A scanning lidar looks out through a slot round the front of a robot's welded steel shell. The part wanted closes the bottom of that slot, so that wiping water stays out of the electronics below. From the centre of the robot's base, the front panel's inner face is at x -263.5 and the side panels' at y ±188.5, joined by inside corners of 14.5 mm radius; the slot's rear wall stands on the part, its front face running from (-25, ±188.5) to (-137, ±28.5) and straight across. The 76 mm lidar comes up through it at (-198, 0), in a rubber ring that needs an 82 mm hole, and has its own stand. Hands with a cloth are the only load. Yearly need: 500.

A hand with a cloth is the only load, so this floor is a flat blank of 1.5 mm DC01, laser-cut with no bends. It is welded into the shell and coated with it, which leaves no open seam for water.

The front and side edges follow the panels' inner faces, with 14.5 mm corners to match theirs. The blank can then lie flush with the panels' top edges.

At the rear the outline repeats the V of the slot's wall but runs 7 mm further back in x. That leaves a ledge behind the wall all along its foot: the wall stands on metal, not on an edge, and can be welded from behind, out of sight.

The 82 mm hole takes the lidar's rubber ring. The lidar hangs on nothing here, so the shell can be lowered over it.

The part in CadQuery (millimetres):

```python
"""Slot floor."""

from math import radians, tan
import cadquery as cq

SKIN = 1.5  # sheet thickness of this floor and of the shell's panels
BASE_L = 530
BASE_W = 380
NOSE = -BASE_L / 2
SIDE = BASE_W / 2
CORNER_R = 16
SLOT_END = -25
SLOT_ANGLE = 35
SLOT_BACK, SLOT_LAP = -137, 7
SLOT_FLAT = SIDE - SKIN - (SLOT_END - SLOT_BACK) / tan(radians(SLOT_ANGLE))
LIDAR_X = -198
LIDAR_HOLE = 82

# Outline of the lidar slot's floor.
half = [(NOSE + SKIN, SIDE - SKIN), (SLOT_END + SLOT_LAP, SIDE - SKIN), (SLOT_BACK + SLOT_LAP, SLOT_FLAT)]

floor = (
    cq.Workplane("XY")
    .polyline(half + [(x, -y) for x, y in half[::-1]])
    .close()
    .extrude(SKIN)
    .edges("|Z and <X")
    .fillet(CORNER_R - SKIN)
    .faces(">Z")
    .workplane(origin=(LIDAR_X, 0, 0))
    .hole(LIDAR_HOLE)
)

result = floor
```
